This plate is the floor of a racing quadcopter frame. It clamps four arm roots from below and carries the circuit boards. We need 100 a year. Datum: plate centre, x left, y aft.

- M5 bolts at (±15.25, ±61.5), from below; heads 9.5 across and 2.75 high, flush.
- M4 screws at (±32.15, ±69.02), from below.
- Each root is 12.5 wide, runs outward from its M5 bolt at 24° to the x axis and ends 23.5 out. Cover it fully.
- Columns at (±16, -6.5), each held by an M3 screw from below.
- Boards on top, up to 40 square: M3 squares of 30.5 and 20 about (0, 25.5), and of 20 about (0, -33).
- The camera mount's chin stands at y = -67.7.
- Crash load: 1.33 kN sideways at an M4 hole, 1.1 kN at an M5 hole.
- Mass 165 to 215 g, as the class sets a minimum. Wet grass.

The mass is wanted and the grass is wet, so I use stainless steel 304, 4.76 mm thick. It is laser-cut, then milled, drilled and tapped.

The body is 44 mm wide, which covers a 40 mm board, and 135 mm long, which stops 0.2 mm short of the chin. Four ears follow the roots' outline.

Spot faces 10 mm across and 2.8 mm deep sink the M5 heads. After the lead-in, about 1.56 mm of straight hole remains there: 1,100 / (5 x 1.56) = 141 MPa, below the steel's yield of about 205 MPa.

A full plate would be too heavy. Two recesses underneath, 38 mm wide and 2 mm deep, take out about 53 g and bring it to about 190 g. They stop short of the roots and leave an 11 mm rib for the columns. The upper face stays flat for the boards, whose M3 threads keep 2.76 mm of steel.

The model, in build123d:

```python
"""Bottom plate. z points up from its underside."""

import math
from build123d import *

M5_CLEAR = 5.2
M4_CLEAR = 4.2
M3 = 3
M3_CLEAR = 3.2
LEAD_IN = 0.4
BOLT_X, BOLT_Y = 15.25, 61.5
ARM_ANGLE = 24  # from the cross axis
EAR_PITCH = 18.5  # main bolt to ear screw
CORNERS = [(-1, -1), (1, -1), (1, 1), (-1, 1)]
ROOT_W, ROOT_L, ROOT_R = 12.5, 23.5, 2.5  # the plate's ears have the same outline
PLATE_T, PLATE_W, PLATE_L = 4.76, 44, 135
FLANK_R, NOSE_R = 6, 20
SPOT_FACE_D, SPOT_FACE_DEPTH = 10, 2.8  # sinks the main bolts' heads flush
RECESS_W, RECESS_END, RECESS_DEPTH, RECESS_R = 38, 50, 2, 6  # underneath: they bring the plate within its mass limits
RIB_W = 11  # between the recesses, where the standoffs stand
NOTCH_W, NOTCH_L, NOTCH_CORNER_R = 11, 7, 1.5  # not cut in this plate
STACK_Y, STACK_SQUARES = 25.5, (30.5, 20)  # M3 patterns of speed and flight controllers
VIDEO_Y, VIDEO_SQUARE = -33, 20  # M3 pattern of the video transmitter
STANDOFF_X = 16
STANDOFF_Y = -6.5
UP = (Align.CENTER, Align.CENTER, Align.MIN)


def polar(start, angle, along, across=0):
    """The point that lies along a heading from start, and across it to the left."""
    c, s = math.cos(math.radians(angle)), math.sin(math.radians(angle))
    return (start[0] + along * c - across * s, start[1] + along * s + across * c)


def meet(a, heading_a, b, heading_b):
    """Where the lines through a and b cross."""
    dx, dy = polar((0, 0), heading_b, 1)
    run = ((b[0] - a[0]) * dy - (b[1] - a[1]) * dx) / math.sin(math.radians(heading_b - heading_a))
    return polar(a, heading_a, run)


def rounded_outline(corners):
    """A sketch through (point, radius) corners."""
    with BuildSketch(mode=Mode.PRIVATE) as sketch:
        Polygon(*[point for point, _ in corners], align=None)
        for point, radius in corners:
            if radius:
                fillet(sketch.vertices().sort_by_distance((*point, 0))[0], radius)
    return sketch.sketch


def about_x(half):
    """The corners on the +y side, and then their mirror images."""
    return half + [((x, -y), r) for (x, y), r in reversed(half) if abs(y) > 1e-6]


def about_y(half):
    """The corners on the +x side, and then their mirror images."""
    return half + [((-x, y), r) for (x, y), r in reversed(half)]


def four(point):
    return [(sx * point[0], sy * point[1]) for sx, sy in CORNERS]


def square_pattern(y, side):
    return [(x, y + dy) for x, dy in four((side / 2, side / 2))]


BOLT = (BOLT_X, BOLT_Y)
MAIN_HOLES = four(BOLT)
EAR_HOLES = four(polar(BOLT, ARM_ANGLE, EAR_PITCH))
STANDOFF_HOLES = [(-STANDOFF_X, STANDOFF_Y), (STANDOFF_X, STANDOFF_Y)]
RECESSES = [(-RECESS_END, STANDOFF_Y - RIB_W / 2), (STANDOFF_Y + RIB_W / 2, RECESS_END)]
BOARD_HOLES = [p for side in STACK_SQUARES for p in square_pattern(STACK_Y, side)] + square_pattern(VIDEO_Y, VIDEO_SQUARE)


def plate_outline(notched=False):
    """A slim body with an ear over each arm root."""
    ear_in, ear_out = (polar(BOLT, ARM_ANGLE, ROOT_L, side * ROOT_W / 2) for side in (-1, 1))
    quarter = [
        (meet(ear_in, ARM_ANGLE, (PLATE_W / 2, 0), 90), FLANK_R),
        (ear_in, ROOT_R),
        (ear_out, ROOT_R),
        (meet(ear_out, ARM_ANGLE, (0, PLATE_L / 2), 0), NOSE_R),
    ]
    with BuildSketch(mode=Mode.PRIVATE) as sketch:
        add(rounded_outline(about_x(about_y(quarter))))
        if notched:
            with Locations((0, PLATE_L / 2)):
                SlotOverall(2 * NOTCH_L, NOTCH_W, rotation=90, mode=Mode.SUBTRACT)
            fillet(sketch.vertices().sort_by_distance((0, PLATE_L / 2, 0))[:4].group_by(Axis.Y)[-1], NOTCH_CORNER_R)
    return sketch.sketch


def recesses():
    with BuildSketch(mode=Mode.PRIVATE) as sketch:
        for front, back in RECESSES:
            with Locations((0, (front + back) / 2)):
                RectangleRounded(RECESS_W, back - front, RECESS_R)
    return sketch.sketch


def lead_ins(piece, d, side):
    """The mouths of the holes of that size, on the side (-1 under, 1 upper) from which their screws enter."""
    circles = piece.edges().filter_by(GeomType.CIRCLE).filter_by(lambda e: e.is_closed and abs(e.radius - d / 2) < 1e-3)
    return circles.group_by(Axis.Z)[-1 if side > 0 else 0]


with BuildPart() as plate:
    extrude(plate_outline(), amount=PLATE_T)
    extrude(recesses(), amount=RECESS_DEPTH, mode=Mode.SUBTRACT)
    with Locations(*MAIN_HOLES):
        Hole(M5_CLEAR / 2)
        Cylinder(SPOT_FACE_D / 2, SPOT_FACE_DEPTH, align=UP, mode=Mode.SUBTRACT)
    with Locations(*EAR_HOLES):
        Hole(M4_CLEAR / 2)
    with Locations(*STANDOFF_HOLES):
        Hole(M3_CLEAR / 2)
    with Locations(*BOARD_HOLES):
        Hole(M3 / 2)  # tapped
    chamfer([edge for d in (M5_CLEAR, M4_CLEAR, M3_CLEAR) for edge in lead_ins(plate, d, -1)], LEAD_IN)

result = plate.part
```
